This piece joins a corkscrew's worm to its handle and lets it fold. It turns on a 2.9 mm pin in a 2.5 mm slot between two steel plates.

With the pin as datum and the worm's axis running out from it:
- The plates end 7.2 mm out when the worm is folded; beyond that the piece may be wider than the slot.
- The worm is 2.6 mm steel wire, on the axis, and begins to bend away about 14.4 mm out.
- Lever arms lie 4.1 mm either side of the axis.
- A spring arm presses toward the pin from one side, with its pad 2.75 mm from the pin's centre. It must hold the worm folded and at 90°, and can lift 0.6 mm between.

The cork pulls up to 400 N. A skewed start puts 20 N sideways, across the slot, 61 mm out. Our wire bender cannot forge wire ends. Wet use; 100,000 a year.

Since the wire's end cannot be forged into an eye, this is a separate piece of 420 stainless, cold-formed with a flat tang and a round barrel. It is brazed to the worm and hardened with it, then ground on its faces and corners.

The tang is 2.4 mm thick to turn in the slot, and 5.5 mm wide. Its end is square and lies 2.75 mm from the pin, the same as its sides, so the spring arm finds an equal flat at 0° and 90°. Chamfers of 0.9 mm bring the corners down to 3.31 mm, a lift of 0.56 mm.

Beside the 3.0 mm eye, 2.5 x 2.4 = 6 mm² of steel remains, which 400 N loads to 67 MPa. The sideways 20 N is harder on it: 20 x 61 / 2.4 mm³ = 510 MPa.

The barrel starts 7.5 mm out, just clear of the plates. It is 5 mm across, with a 2.7 mm socket 5 mm deep for the brazed wire.

The model, in FreeCAD:

```python
"""Worm shank."""

import FreeCAD as App
import Part
from FreeCAD import Vector

TANG_T = 2.4
PIVOT_HOLE = 3.0
SHANK_W, SHANK_CHAMFER, BARREL_FROM, BARREL_TO, BARREL_D = 5.5, 0.9, 7.5, 13.5, 5.0
SOCKET_FROM, SOCKET_D = 8.5, 2.7

half_w = SHANK_W / 2
outline = Part.makePolygon([
    Vector(BARREL_FROM, -half_w, -TANG_T / 2),
    Vector(BARREL_FROM, half_w, -TANG_T / 2),
    Vector(-half_w + SHANK_CHAMFER, half_w, -TANG_T / 2),
    Vector(-half_w, half_w - SHANK_CHAMFER, -TANG_T / 2),
    Vector(-half_w, -half_w + SHANK_CHAMFER, -TANG_T / 2),
    Vector(-half_w + SHANK_CHAMFER, -half_w, -TANG_T / 2),
    Vector(BARREL_FROM, -half_w, -TANG_T / 2),
])
tang = Part.Face(outline).extrude(Vector(0, 0, TANG_T))
tang = tang.cut(Part.makeCylinder(PIVOT_HOLE / 2, TANG_T + 2, Vector(0, 0, -TANG_T / 2 - 1)))

barrel = Part.makeCylinder(
    BARREL_D / 2, BARREL_TO - BARREL_FROM, Vector(BARREL_FROM, 0, 0), Vector(1, 0, 0)
)

socket = Part.makeCylinder(
    SOCKET_D / 2, BARREL_TO - SOCKET_FROM + 1, Vector(SOCKET_FROM, 0, 0), Vector(1, 0, 0)
)
shank = tang.fuse(barrel).cut(socket)

result = shank
Part.show(result)
```
